This is the load tray of a child's wheelbarrow, and, apart from the axle, it is also the only cross member between the two frame tubes; we need 60,000 a year. Measure from the ground under the axle, rearward and up. The tubes are 16 mm across and splay outward by 10.5° toward the rear. They touch the tray from below at two level seats (120 back, 204 up, 50 each side of centre) and two seats that rise rearward at 40° (365 back, 223 up, 96 each side). An M6 screw passes square through each seat, and the tubes' hole spacing varies by about 1 mm either way. The tray must hold 8 litres and carry 25 kg, without yielding at 1.5 times that, with the load centred about 200 back. It tips about the axle, 75 up, by at least 70° to shed dry sand. It lives outdoors, may be 400 mm wide, and children's hands will be all over its rim.

Sixty thousand a year pays for drawing dies, so the tray is one drawing in 0.8 mm DC01 steel, powder coated. All its walls slope, which lets it leave the die. The rear wall takes the 40° of the rear seats. The front wall is long and rises at 34°, so at full tip, 83°, it falls at 49° and dry sand slides off.

The floor lies at 210 mm, and two beads drop 6 mm from it to meet the level seats. They run back nearly to the rear wall and stiffen the floor. Each has a 3 mm drain hole at its rear end.

The rear holes are 6.6 mm. The front ones are slots of 6.6 x 9 mm along the tubes, which absorb the spacing error. The rim, 538 x 348 mm, ends in a 4 mm curl that hides the cut edge. I estimate that small spots at the screws and the beads' rear ends still yield at 1.5 times the load, which misses the brief; how far they bed in needs a test.

CAD program (FreeCAD, mm):

```python
"""Tray. The rim's top lies on z = 0 with its middle at the origin, x rearward. On the barrow that point is 162 back and 295 up, and the rim falls by 5.3° toward the rear."""

import FreeCAD as App
import Part
from FreeCAD import Vector
from math import atan2, copysign, cos, degrees, radians, sin, tan

WHEEL_D = 150
AXLE_Z = WHEEL_D / 2
FORK_Y = 36
SHEET = 0.8
RIM_L, RIM_W, RIM_R = 538, 348, 60
RIM_X, RIM_Z, RIM_TILT = 162, 295, 5.3
LIP, LIP_R = 9, 4
CURL_R, CURL_ANGLE = 2, 295  # the edge is curled under until its cut face is shut in against the lip
FLOOR_FRONT, FLOOR_REAR, FLOOR_W, FLOOR_Z = 62, 349, 242, 210
FLOOR_CORNER_R, FLOOR_R = 18, 10
BEAD_W, BEAD_H, BEAD_ANGLE, BEAD_R = 44, 6, 30, 4  # two beads in the floor carry the load to the front screws and the rear wall
BEAD_L, BEAD_AHEAD, BEAD_TOE = 272, 52, 7  # each begins ahead of its screw and turns toward the middle
BEAD_DRAIN, SLOT_L = 3, 9  # each has a drain hole, and a slot for its screw that takes up the tube's bending errors
TUBE_D, BEND_R, SPLAY = 16, 35, 10.5  # one radius for all bends
EYE_END = 13
FORK_L, FORK_ANGLE, ARCH_ANGLE = 108, 65, 26
LEG_X, LEG_ANGLE = 348, 53  # the two limbs meet in one bend at the foot
HANDLE_X, HANDLE_Z, HANDLE_ANGLE = 594, 325, 24.7  # the knee is two bends, with a straight for its screw
END_L, END_ANGLE = 88, 4
SCREW_HOLE = 6.6
TUBE_R = TUBE_D / 2
UP = Vector(0, 0, 1)
RIM = App.Placement(Vector(RIM_X, 0, RIM_Z), App.Rotation(Vector(0, 1, 0), RIM_TILT))
TO_TRAY = RIM.inverse()


def shift(x, z):
    """A placement that only moves, along x and z."""
    return App.Placement(Vector(x, 0, z), App.Rotation())


def slope(angle):
    """The direction that rises rearward at this angle."""
    return Vector(cos(radians(angle)), 0, sin(radians(angle)))


def meet(a, angle_a, b, angle_b):
    """Where two slopes cross in the side view."""
    return a + slope(angle_a) * ((b - a).cross(slope(angle_b)).y / slope(angle_a).cross(slope(angle_b)).y)


WALL_FOOT = Vector(FLOOR_REAR, 0, FLOOR_Z)
WALL_RISE = RIM.multVec(Vector(RIM_L / 2 - LIP, 0, -SHEET)) - WALL_FOOT
WALL_ANGLE = degrees(atan2(WALL_RISE.z, WALL_RISE.x))
SIDE_ANGLE = degrees(atan2(RIM_Z - FLOOR_Z, (RIM_W - FLOOR_W) / 2 - LIP))


def tube_corners(side):
    """Corners of a tube's centre line; side is -1 for the left tube and 1 for the right. Behind the fork it lies in one splayed plane."""
    axle, handle = Vector(0, 0, AXLE_Z), Vector(HANDLE_X, 0, HANDLE_Z)
    tip, fork = axle - slope(FORK_ANGLE) * EYE_END, axle + slope(FORK_ANGLE) * FORK_L
    seat_z, wall_seat = FLOOR_Z - BEAD_H - TUBE_R, WALL_FOOT + slope(WALL_ANGLE - 90) * TUBE_R
    # The foot's bend just touches the ground
    foot = Vector(LEG_X, 0, TUBE_R + BEND_R - BEND_R / tan(radians(45 - LEG_ANGLE / 2)))
    hip = Vector(LEG_X - (seat_z - foot.z) / tan(radians(LEG_ANGLE)) * cos(radians(SPLAY)), 0, seat_z)
    corners = [tip, fork, meet(fork, ARCH_ANGLE, hip, 0), hip, foot, meet(foot, 90, wall_seat, WALL_ANGLE),
               meet(wall_seat, WALL_ANGLE, handle, HANDLE_ANGLE), handle, handle + slope(END_ANGLE) * (END_L * cos(radians(SPLAY)))]
    return [Vector(p.x, side * (FORK_Y + max(p.x - fork.x, 0) * tan(radians(SPLAY))), p.z) for p in corners]


def setback(a, b, c):
    """How far from the corner b its bend begins."""
    return BEND_R * tan((b - a).getAngle(c - b) / 2)


def screw_seats(side):
    """Places on the tube's axis, z into the tray, midway along the straights under the floor and at the rear wall."""
    p, seats = tube_corners(side), []
    for i, angle in ((2, 0), (5, WALL_ANGLE)):
        way = (p[i + 1] - p[i]).normalize()
        middle = (p[i] + p[i + 1] + way * (setback(*p[i - 1:i + 2]) - setback(*p[i:i + 3]))) * 0.5
        normal = slope(angle + 90)
        seats.append(App.Placement(middle, App.Rotation(way, normal.cross(way), normal, "ZXY")))
    return seats


def bead_middle(seat):
    """The middle of a bead on the floor's underside, x along it."""
    x, y = seat.Base.x, seat.Base.y
    start = App.Placement(Vector(x, y, FLOOR_Z), App.Rotation(UP, -copysign(BEAD_TOE, y)))
    return TO_TRAY * start * shift(BEAD_L / 2 - BEAD_AHEAD, 0)


SEATS = [seat for side in (-1, 1) for seat in screw_seats(side)]
BEADS = [bead_middle(seat) for seat in SEATS[::2]]
TRAY_SLOTS, TRAY_HOLES = ([TO_TRAY * seat * shift(0, TUBE_R) for seat in SEATS[i::2]] for i in (0, 1))
TRAY_DRAINS = [bead * shift((BEAD_L - BEAD_W) / 2, -BEAD_H) for bead in BEADS]


def joined(arcs):
    """A closed wire of arcs and the straight lines between them."""
    edges = []
    for arc, following in zip(arcs, arcs[1:] + arcs[:1]):
        edges += [arc, Part.makeLine(arc.Vertexes[-1].Point, following.Vertexes[0].Point)]
    return Part.Wire(edges)


def rounded(length, width, radius):
    """A rectangle with round corners."""
    x, y = length / 2 - radius, width / 2 - radius
    return joined([
        Part.makeCircle(radius, Vector(cx, cy, 0), UP, angle, angle + 90)
        for cx, cy, angle in ((x, y, 0), (-x, y, 90), (-x, -y, 180), (x, -y, 270))
    ])


def slot(length, width):
    """A slot along x with round ends."""
    x = (length - width) / 2
    return joined([
        Part.makeCircle(width / 2, Vector(x, 0, 0), UP, -90, 90),
        Part.makeCircle(width / 2, Vector(-x, 0, 0), UP, 90, 270),
    ])


def flats(shape, normal):
    """The flat faces square to a direction, the lowest first."""
    faces = [f for f in shape.Faces if isinstance(f.Surface, Part.Plane) and abs(f.Surface.Axis.dot(normal)) > 0.99999]
    return sorted(faces, key=lambda f: f.CenterOfMass.dot(normal))


def inner_edges(face):
    """The edges of the openings in a face."""
    outer = face.OuterWire
    return [e for w in face.Wires if not w.isSame(outer) for e in w.Edges]


def bowl(t, top):
    """The solid that the tray's underside (t = 0) or its inside (t = SHEET) encloses, with the flat of the lip, up to top."""
    end, side = t * tan(radians(WALL_ANGLE / 2)), t * tan(radians(SIDE_ANGLE / 2))
    floor, mouth_z = TO_TRAY * shift((FLOOR_FRONT + FLOOR_REAR) / 2, FLOOR_Z + t), t - SHEET
    up = floor.Rotation.multVec(UP)
    base = rounded(FLOOR_REAR - FLOOR_FRONT - 2 * end, FLOOR_W - 2 * side, FLOOR_CORNER_R - side)
    base.Placement = floor
    mouth = rounded(RIM_L - 2 * (LIP + end), RIM_W - 2 * (LIP + side), RIM_R - LIP - side)
    mouth.Placement = shift(0, mouth_z)
    form = Part.makeLoft([base, mouth], True, True)
    form = form.makeFillet(FLOOR_R - t, flats(form, up)[0].Edges)

    inset = t * tan(radians(BEAD_ANGLE / 2))
    deep_inset = inset + BEAD_H / tan(radians(BEAD_ANGLE))
    for bead in BEADS:
        upper = slot(BEAD_L - 2 * inset, BEAD_W - 2 * inset)
        upper.Placement = bead * shift(0, t)
        lower = slot(BEAD_L - 2 * deep_inset, BEAD_W - 2 * deep_inset)
        lower.Placement = bead * shift(0, t - BEAD_H)
        form = form.fuse(Part.makeLoft([upper, lower], True, True))
    form = form.makeFillet(BEAD_R + t, inner_edges(flats(form, up)[-1]))
    form = form.makeFillet(BEAD_R - t, [e for f in flats(form, up)[:-1] for e in f.Edges])

    rim = rounded(RIM_L - 2 * CURL_R, RIM_W - 2 * CURL_R, RIM_R - CURL_R)
    rim.Placement = shift(0, mouth_z)
    form = form.fuse(Part.Face(rim).extrude(Vector(0, 0, top - mouth_z)))
    return form.makeFillet(LIP_R + t, inner_edges(flats(form, UP)[0]))


def curl_point(radius, turned):
    """A point of the curl's section, turned from its top outward and down."""
    angle = radians(90 - turned)
    return Vector(RIM_L / 2 - CURL_R + radius * cos(angle), 0, -CURL_R + radius * sin(angle))


underside, inside = bowl(0, 0), bowl(SHEET, LIP)
outer_arc, inner_arc = (
    Part.Arc(curl_point(r, 0), curl_point(r, CURL_ANGLE / 2), curl_point(r, CURL_ANGLE)).toShape()
    for r in (CURL_R, CURL_R - SHEET)
)
section = Part.Wire([
    outer_arc,
    Part.makeLine(curl_point(CURL_R, CURL_ANGLE), curl_point(CURL_R - SHEET, CURL_ANGLE)),
    inner_arc,
    Part.makeLine(curl_point(CURL_R - SHEET, 0), curl_point(CURL_R, 0)),
])
curl = flats(underside, UP)[-1].OuterWire.makePipeShell([section], True, False, 0)
tray = underside.cut(inside).fuse(curl)
for places, punch in (
    (TRAY_HOLES, Part.makeCylinder(SCREW_HOLE / 2, 4 * SHEET)),
    (TRAY_DRAINS, Part.makeCylinder(BEAD_DRAIN / 2, 4 * SHEET)),
    (TRAY_SLOTS, Part.Face(slot(SLOT_L, SCREW_HOLE)).extrude(Vector(0, 0, 4 * SHEET))),
):
    for place in places:
        tool = punch.copy()
        tool.Placement = place * shift(0, -2 * SHEET)
        tray = tray.cut(tool)

result = tray
Part.show(result)
```
